A gap between a robotic mower's left side panel and its rear wheel needs a cover, 100,000 a year, that stands sun, rain and thrown grass. With the datum on the ground under the rear axle (x rearward, z up, left is -y, mm), the tyre is 222 across, centred at z 111, and fills y -155 to -210; the panel's free edge runs through (x -120, z 58), (-147, 179) and (-106, 221), and its inner face is at y -210 at z 175 and leans outward 4° going down. The shell above offers two bosses for 2.9 mm screws, driven from below, at (-112, -158) and (-92, -156) with faces at z 212, and the rear panel begins at x -72.

Nothing loads this piece but weather and clippings, so a 2.5 mm ASA moulding is enough, and it needs no paint.

It follows the gap: a narrow upright strip ahead of the tyre, then a 45° slope that widens toward the rear panel. The strip's front edge tucks behind the side panel by several millimetres, so no slit shows there. The strip's rear edge stays at about x -119, which leaves nearly 8 mm to the front of the tyre.

A flat pad at z 212 lies against the two bosses and has 3.4 mm holes, so both screws are hidden from outside. Six slots, 2.6 mm wide, step up the slope.

The model, in build123d:

```python
"""Left trim."""

import math
from build123d import *

def oblong(x0, x1, y0, y1, r=None):
    return [(x, y) if r is None else (x, y, r) for x, y in ((x0, y0), (x1, y0), (x1, y1), (x0, y1))]


THIN = 2.5  # trim and small mouldings
FAR = 400  # a cut that runs clear of the piece
BIG, SMALL, TINY = 3.9, 2.9, 2.2  # thread-forming screws
CLEAR = {BIG: 4.5, SMALL: 3.4, TINY: 2.6}
TRIM_SIDE = [(-130, 62), (-119.5, 62), (-118, 174, 14), (-72, 208), (-72, 220), (-108, 220), (-151, 176, 8)]
TRIM_SCREWS, TRIM_SEAT_Z = [(-112, 158), (-92, 156)], 212


def tan(degrees):
    return math.tan(math.radians(degrees))


def rounded(corners, inset=0.0):
    """A closed outline through corners (u, v, radius), moved inward by inset."""
    points = [Vector(c[0], c[1]) for c in corners]
    turn = math.copysign(1, sum(a.cross(b).Z for a, b in zip(points, points[1:] + points[:1])))
    bends = []
    for k, (c, p) in enumerate(zip(corners, points)):
        a, b = (p - points[k - 1]).normalized(), (points[(k + 1) % len(points)] - p).normalized()
        bend = math.copysign(1, a.cross(b).Z)
        left = Vector(-a.Y - b.Y, a.X + b.X) / (1 + a.dot(b))
        p = p + left * inset * turn
        r = max(c[2] - inset * turn * bend, 0.3) if len(c) > 2 else 0
        back = r * abs(a.cross(b).Z) / (1 + a.dot(b))
        bends.append((p - a * back, p + (left - left.normalized()) * r * bend, p + b * back))
    edges = []
    for (start, middle, end), following in zip(bends, bends[1:] + bends[:1]):
        edges += [Edge.make_three_point_arc(start, middle, end)] * 1 if (start - end).length > 1e-6 else []
        edges.append(Edge.make_line(end, following[0]))
    return Wire(edges)


def block(corners, z0, z1, draft=0.0, inset=0.0):
    """A body on an outline that is true at z0, and narrows toward z1 by the draft."""
    if not draft:
        return Solid.extrude(Face(rounded(corners, inset).moved(Pos(0, 0, z0))), (0, 0, z1 - z0))
    return Solid.make_loft([rounded(corners, inset + abs(z - z0) * tan(draft)).moved(Pos(0, 0, z)) for z in (z0, z1)], ruled=True)


def box(x0, x1, y0, y1, z0, z1):
    return block(oblong(x0, x1, y0, y1), z0, z1)


def sideways(profile, inset=0.0, y=(-FAR, FAR)):
    """A side profile (x, z, radius), drawn across the mower."""
    return block(profile, -y[1], -y[0], inset=inset).moved(Rot(90, 0, 0))


def lengthways(profile, x0, x1, draft=0.0, inset=0.0):
    """A cross profile (y, z, radius), drawn along the mower."""
    return block(profile, x0, x1, draft, inset).moved(Plane.YZ.location)


def peg(at, z0, z1, d, draft=0.0):
    """A round body on z, d across at z0, that narrows toward z1 by the draft."""
    plane, length = Plane((*at, z0), x_dir=(0.6, 0.8, 0), z_dir=(0, 0, math.copysign(1, z1 - z0))), abs(z1 - z0)
    return Solid.make_cone(d / 2, d / 2 - length * tan(draft), length, plane) if draft else Solid.make_cylinder(d / 2, length, plane)


def cut(*shapes):
    add(list(shapes), mode=Mode.SUBTRACT, clean=False)


def trim_body(inset=0.0):
    """The slope and the upright of the right slotted trim."""
    return lengthways([(140, 40), (215.5, 40), (206, 178.5, 10), (168, 216.5), (140, 216.5)], -170, -50, inset=inset)


def make_right_trim():
    with BuildPart() as trim:
        add(trim_body())
        cut(trim_body(THIN), box(-180, -40, 130, 170, 0, 230))
        add(sideways(TRIM_SIDE), mode=Mode.INTERSECT)
        add(block([(-119, 150, 4), (-84, 150, 4), (-84, 173.5), (-110, 173.5), (-119, 164, 4)], TRIM_SEAT_Z, TRIM_SEAT_Z - THIN))
        slots = [(-142 + 5.8 * k, 201.5 - 5 * k, 182 + 5 * k) for k in range(6)]
        cut(*[block(oblong(x, x + 21 + k, y - 1.3, y + 1.3, 1), z - 7, z + 7, -0.6) for k, (x, y, z) in enumerate(slots)],
            *[peg(at, TRIM_SEAT_Z + 1, TRIM_SEAT_Z - 4, CLEAR[SMALL]) for at in TRIM_SCREWS])
    return trim.part


with BuildPart() as trim:
    add(make_right_trim())
    mirror(about=Plane.XZ, mode=Mode.REPLACE)

result = trim.part
```
